One thumb opens a spectacle clip by pressing this piece down through 24°, with at most 15 N, against a spring that reaches 65 N mm; a careless squeeze may reach 30 N. In mm from the pivot's centre (x sideways, y rearward, z up), it grips a painted 1.3 steel crossbar on the axis, whose U, 9.2 wide at the top and 12 at the feet, stands out by 3.25 at 59° above the rearward horizontal, and it runs between fixed hooks with inner faces at x ±6.6. It carries a pin 2 thick and 9 long on the axis, put in from behind with two coils 3.6 across between x ±3.75, whose loop pushes up under it, and at full travel it must land on a fixed nylon face through y -3.8, z 1.9 that falls 7° to the rear; 100,000 a year, indoors.

The steel U must be locked in, so the tab is PA6 moulded over the wire, with 0.55 mm of resin over and under the top of the U, about 0.4 outside its legs and about 0.2 between each leg and the end of the pin's slot. It reaches 8.2 mm from the pivot, so full opening takes 65 / 8.2 = 8 N at its end. It narrows from 9.2 to 7.8 mm and thins to about 1.4 mm.

At rest it slopes 31°, the face's 7° plus 24° of travel. Two cheeks and two 1.8 mm ribs underneath therefore land flat on the nylon, up to 4 mm out from the pivot. They take a hard squeeze and spare the spring, and the ribs stiffen the tab on either side of the loop.

Hubs of 3.3 mm end at x ±6.4, 0.2 short of the hooks, and stop side play. The pin's slots open to the rear with 1.8 mm mouths, so it snaps in by 0.1 mm a side. That has to hold until the wound spring presses the pin home, and friction has to help near full opening, where the spring hardly does.

The model, in FreeCAD:

```python
"""Thumb tab."""

import math

import FreeCAD as App
import Part
from FreeCAD import Vector

PLAY = 0.2  # between each hub and its hook
HOOK_X = 7.7
HOOK_W = 2.2
COVER_TOP = 2.9
COVER_R = 0.2
LANDING_Y = 2  # behind this the fixed nylon cover's top is bevelled, and the open tab lands flat on it
PIVOT = Vector(0, 5.8, 1)  # from the clip's own origin, as are COVER_TOP and LANDING_Y; the tab is drawn from the pivot
LEVER_D = 1.3
LEVER_HALF = 15.7
U_FOOT, U_HALF, U_HEIGHT, U_R = 6, 4.6, 3.25, 1.5  # the U that keys the wire in the tab
OPENING = 24  # degrees of travel
TAB_SLOPE, TAB_LENGTH, TAB_CORNER, TAB_EDGE_R = 31, 8.2, 3.2, 0.5
TAB_ROOT_W, TAB_END_W, TAB_UNDER, TAB_END_T = 9.2, 7.8, 2.45, 1.4
ROOT_SKIN, ROOT_DEPTH, ROOT_R, ROOT_BLEND = 0.55, 2.6, 1, 3.5  # resin round the wire's U widens the root
HUB_D, CHEEK_X, CHEEK_T, CHEEK_NOSE = 3.3, 3.85, 0.8, 0.3
RIB_W, RIB_END = 1.8, 5.8  # under the tab, on either side of the spring's loop
PIN_D, PIN_LENGTH = 2, 9  # carries the clamp spring's coils
PIN_PLAY, PIN_MOUTH = 0.1, 1.8  # its ends snap into slots in the hubs, and the wound spring presses them further in
ROOT_HALF = LEVER_D / 2 + ROOT_SKIN
ROOT_TOP, HUB_END = U_HEIGHT + ROOT_HALF, HOOK_X - HOOK_W / 2 - PLAY
TAB_STOP = App.Rotation(Vector(1, 0, 0), TAB_SLOPE - OPENING - 90).multVec(Vector(0, LANDING_Y, COVER_TOP) - PIVOT)

X, Y, Z = Vector(1, 0, 0), Vector(0, 1, 0), Vector(0, 0, 1)


def prism(points, travel):
    return Part.Face(Part.makePolygon(points + points[:1])).extrude(travel)


def side_prism(points, x, width):
    # points are (y, z)
    return prism([Vector(x, y, z) for y, z in points], X * width)


def is_along(edge, axis):
    chord = edge.Vertexes[-1].Point - edge.Vertexes[0].Point
    return chord.cross(axis).Length < 1e-6


def lever_wire():
    """The lever's wire where it runs through the tab, in the tab's frame."""
    corners = [(U_HALF, U_HEIGHT, 0), (U_FOOT, 0, 0), (LEVER_HALF, 0, 0)]
    corners = [(-x, y, z) for x, y, z in corners[::-1]] + corners
    corners = [Vector(*p) for p in corners]
    edges = []
    start = corners[0]
    for before, corner, after in zip(corners, corners[1:], corners[2:]):
        back = (before - corner).normalize()
        ahead = (after - corner).normalize()
        half_angle = back.getAngle(ahead) / 2
        setback = U_R / math.tan(half_angle)
        bend_start = corner + back * setback
        bend_end = corner + ahead * setback
        bend_mid = corner + (back + ahead).normalize() * (U_R / math.sin(half_angle) - U_R)
        edges.append(Part.LineSegment(start, bend_start).toShape())
        edges.append(Part.Arc(bend_start, bend_mid, bend_end).toShape())
        start = bend_end
    edges.append(Part.LineSegment(start, corners[-1]).toShape())
    section = Part.Wire(Part.Circle(corners[0], X, LEVER_D / 2).toShape())
    return Part.Wire(edges).makePipeShell([section], True, False)


def pin_slots():
    # for the spring pin's ends, open to the rear
    reach = PIN_LENGTH / 2 + PIN_PLAY
    mouth = Part.makeBox(2 * reach, PIN_MOUTH, HUB_D, Vector(-reach, -PIN_MOUTH / 2, -HUB_D))
    return Part.makeCylinder((PIN_D + PIN_PLAY) / 2, 2 * reach, Vector(reach, 0, 0), Vector(-1, 0, 0)).fuse(mouth)


def tab_root():
    # arch round the wire's U
    inner_top = U_HEIGHT - ROOT_HALF
    opening = Part.makeBox(2 * CHEEK_X, 2 * inner_top, 2 * ROOT_DEPTH, Vector(-CHEEK_X, -inner_top, -ROOT_DEPTH))
    opening = opening.makeFillet(COVER_R, [e for e in opening.Edges if is_along(e, Z)])

    shoulder = (U_HALF + ROOT_HALF - ROOT_SKIN, ROOT_TOP)
    hub_corner = (HUB_END, HUB_D / 2)
    outline = [(0, 0), (HUB_END, 0), hub_corner, shoulder, (0, ROOT_TOP)]
    root = prism([Vector(x, y, -ROOT_DEPTH / 2) for x, y in outline], Z * ROOT_DEPTH)
    for (x, y), radius in ((shoulder, U_R + ROOT_HALF), (hub_corner, U_R)):
        root = root.makeFillet(radius, [e for e in root.Edges if (e.CenterOfMass - Vector(x, y, 0)).Length < 1e-4])
    root = root.cut(opening)

    outer = []
    for e in root.Edges:
        c = e.CenterOfMass
        if not is_along(e, Z) and (c.y > U_HEIGHT and c.x > 1 or c.x > U_FOOT - ROOT_SKIN):
            outer.append(e)
    return root.makeFillet(ROOT_R, outer)


def tab_form():
    """The tab's outside. The pivot is the x axis, and the tab points along z."""
    stop, heel, buried = TAB_STOP, ROOT_DEPTH / 2, TAB_UNDER + TAB_EDGE_R
    # it thins toward its end
    profile = side_prism(
        [(TAB_UNDER - 0.1, -1), (ROOT_TOP, -1), (TAB_UNDER + TAB_END_T, TAB_LENGTH + 1), (TAB_UNDER + 0.1, TAB_LENGTH + 1)],
        -TAB_ROOT_W,
        2 * TAB_ROOT_W,
    )
    outline = [(-TAB_ROOT_W / 2, 0), (TAB_ROOT_W / 2, 0), (TAB_END_W / 2, TAB_LENGTH), (-TAB_END_W / 2, TAB_LENGTH)]
    tab = prism([Vector(x, 0, z) for x, z in outline], Y * ROOT_TOP)
    tab = tab.makeFillet(TAB_CORNER, [e for e in tab.Edges if is_along(e, Y) and e.CenterOfMass.z > TAB_LENGTH / 2])
    tab = tab.common(profile)
    tab = tab.makeFillet(TAB_EDGE_R, [e for e in tab.Edges if not is_along(e, Y) and e.CenterOfMass.z > 1e-4])
    # blend from the arch into the tab's underside
    blend = side_prism([(U_HEIGHT - ROOT_HALF, heel), (U_HEIGHT, heel), (U_HEIGHT, heel + ROOT_BLEND)], 0, CHEEK_X)
    # cheek that lands on the cover at full opening
    nose = stop.z + CHEEK_NOSE
    cheek = side_prism(
        [(0, 0), (U_HEIGHT, 0), (U_HEIGHT, nose), (stop.y + CHEEK_NOSE, nose), (stop.y, stop.z),
         (stop.y, HUB_D / 2 + CHEEK_NOSE), (0, heel)],
        CHEEK_X,
        CHEEK_T,
    )
    # rib that lands with it, and stiffens the tab
    rib = side_prism(
        [(stop.y, heel), (buried, heel), (buried, RIB_END), (stop.y, stop.z)],
        CHEEK_X - RIB_W,
        RIB_W,
    )
    # hub that runs beside the hook
    hub = Part.makeCylinder(HUB_D / 2, HUB_END - CHEEK_X)
    hub.Placement = App.Placement(Vector(CHEEK_X, 0, 0), App.Rotation(Vector(1, 1, 1), 120))
    half = Part.makeBox(TAB_ROOT_W, 4 * TAB_LENGTH, 4 * TAB_LENGTH, Vector(0, -2 * TAB_LENGTH, -2 * TAB_LENGTH))
    right = tab.multiFuse([tab_root(), blend, cheek, rib, hub]).cut(pin_slots()).common(half)
    return right.fuse(right.mirror(Vector(0, 0, 0), X)).removeSplitter()


result = tab_form().cut(lever_wire())
Part.show(result)
```
